Please design the rear wall of the raised middle section on a robot's cover. Positions are from the robot's centre, across then rearward.

It stands on a horizontal plate at 188 above the ground, and a 2 mm lid lies on it at 294. On each flank it meets an upright sheet, outer face at 320 across, that ends 65 behind the centre. A mast foot, 226 wide, starts 327 behind the centre and needs room for its fitting. Inside, a lift plate moves up and down; its corners reach (±175, 218), and its top rises to 271 above the ground at most. Two of the posts on it, 28 in diameter at (±140, 200), pass up through the lid near the wall.

The lid is screwed down by M4 screws at (±235, 119.5) and (±155, 224), and it comes off for service. The wall carries the lid and perhaps a leaning hand, nothing from the payload. It gets welded to its neighbours and painted. One per robot, 300 a year.

One strip of 1.5 mm DC01, 106 high, with two bends makes the whole wall. From (±320, 66) it slants in to (±130, 315) and runs straight across between them. That keeps 12 mm in front of the mast foot and stays outside the moving plate's corners. The bends also stiffen the sheet.

The lid needs something to screw to. I leave four tabs on the top edge, 30 wide, and bend them inward flush with it, so the lid lies flat on them. They are 45 long and put each screw 35 mm in from the wall. The rear pair reaches over the lift plate, 21.5 mm above its highest position, and ends 2.8 mm short of the posts, so these tabs must not grow longer. Each has a 5.4 mm hole for a pressed-in M4 nut, as the sheet is too thin for a thread. Reliefs beside the tabs keep the bends from tearing the edge.

The short tab bends come first; once the strip is folded to its final shape, they would be hard to reach. Edges are brushed to a 0.3 break before welding.

The part in FreeCAD (millimetres):

```python
"""Rear wall. x runs across and y rearward from the robot's centre; z = 0 is the wall's foot, 188 above the ground."""

import math

import FreeCAD as App
import Part
from FreeCAD import Vector

BODY_W = 640
BASE_TOP = 188
TIER_TOP = 294
SKIN = 1.5  # thickness of the sheet
FLANK = 65  # the upright sheets on the flanks end this far behind the centre
TAIL = (130, 315)  # rear corner of the upper tier
TAB_W, TAB_L, TAB_SCREW, TAB_SHARES = 30, 45, 35, (0.3, 0.72)  # tabs under the tier cover
CLINCH = {3: (4.2, 6.3, 1.5), 4: (5.4, 7.9, 2), 5: (6.4, 8.7, 2)}  # hole, body, height
EDGE_BREAK = 0.3  # where a hand meets a cut edge; sheets that are too large for the tumbler are brushed at the bench


def rounded(points, radius):
    """Edges of the line through points, with an arc at each corner."""
    edges, start = [], points[0]
    for a, p, b in zip(points, points[1:], points[2:]):
        back, ahead = (a - p).normalize(), (b - p).normalize()
        half = back.getAngle(ahead) / 2
        first = p + back * (radius / math.tan(half))
        last = p + ahead * (radius / math.tan(half))
        middle = p + (back + ahead).normalize() * (radius / math.sin(half) - radius)
        edges += [Part.LineSegment(start, first).toShape(), Part.Arc(first, middle, last).toShape()]
        start = last
    return edges + [Part.LineSegment(start, points[-1]).toShape()]


def folded(points, t):
    """Section of a bent sheet that lies to the left of the line through points and bends to the left; the bends' inner radius is t."""
    line = [Vector(*p) for p in points]
    ways = [(b - a).normalize() for a, b in zip(line, line[1:])]
    lefts = [Vector(-w.y, w.x, 0) for w in ways]
    far = [p + (a + b) * (t / (1 + a.dot(b))) for p, a, b in zip(line, [lefts[0], *lefts], [*lefts, lefts[-1]])]
    edges = rounded(line, 2 * t)
    edges.append(Part.LineSegment(line[-1], far[-1]).toShape())
    edges += reversed(rounded(far, t))
    edges.append(Part.LineSegment(far[0], line[0]).toShape())
    return Part.Face(Part.Wire(edges))


def cut_edges(sheet, t):
    """The edges that bound a sheet's two sides, less the holes of screws and pressed-in nuts."""
    edges = []
    for face in sheet.Faces:
        bend = isinstance(face.Surface, Part.Cylinder) and len(face.Edges) == 4
        if bend or 2 * face.Area > t * sum(e.Length for e in face.Edges):
            edges += face.Edges
    return [e for e in edges if len(e.Vertexes) == 2 and sum(e.isSame(other) for other in edges) == 1]


def on_wall(a, b, share, z):
    """A placement on the tier's wall from a to b: x points inward, y up."""
    a, b = Vector(*a), Vector(*b)
    way = (b - a).normalize()
    turn = App.Rotation(Vector(-way.y, way.x, 0), Vector(0, 0, 1), way, "ZXY")
    return App.Placement(a + (b - a) * share + Vector(0, 0, z), turn)


def tab_planes(wall, z, shares=TAB_SHARES):
    return [p for share in shares for p in (on_wall(*wall[:2], share, z), on_wall(*wall[2:], 1 - share, z))]


def tab_screws(wall):
    return [p.multVec(Vector(TAB_SCREW, 0, 0)) for p in tab_planes(wall, 0)]


REAR_WALL = [(BODY_W / 2, FLANK + 1), TAIL, (-TAIL[0], TAIL[1]), (-BODY_W / 2, FLANK + 1)]


def tier_wall(line):
    height, relief = TIER_TOP - BASE_TOP, 3 * SKIN
    wall = folded(line, SKIN).extrude(Vector(0, 0, height))
    notch = Part.makeBox(10, 2 * relief, TAB_W + 2 * SKIN, Vector(-5, -relief, -TAB_W / 2 - SKIN))
    tab = folded([(TAB_L, 0), (0, 0), (0, -relief)], SKIN).extrude(Vector(0, 0, TAB_W))
    tab.translate(Vector(0, 0, -TAB_W / 2))
    for plane in tab_planes(line, height):
        wall = wall.cut(notch.transformed(plane.toMatrix()))
        wall = wall.fuse(tab.transformed(plane.toMatrix())).removeSplitter()
    for place in tab_screws(line):
        wall = wall.cut(Part.makeCylinder(CLINCH[4][0] / 2, 2 * height, place))
    return wall


brushed = True

wall = tier_wall(REAR_WALL)
if brushed:
    wall = wall.makeChamfer(EDGE_BREAK, cut_edges(wall, SKIN))

result = wall
Part.show(result)
```
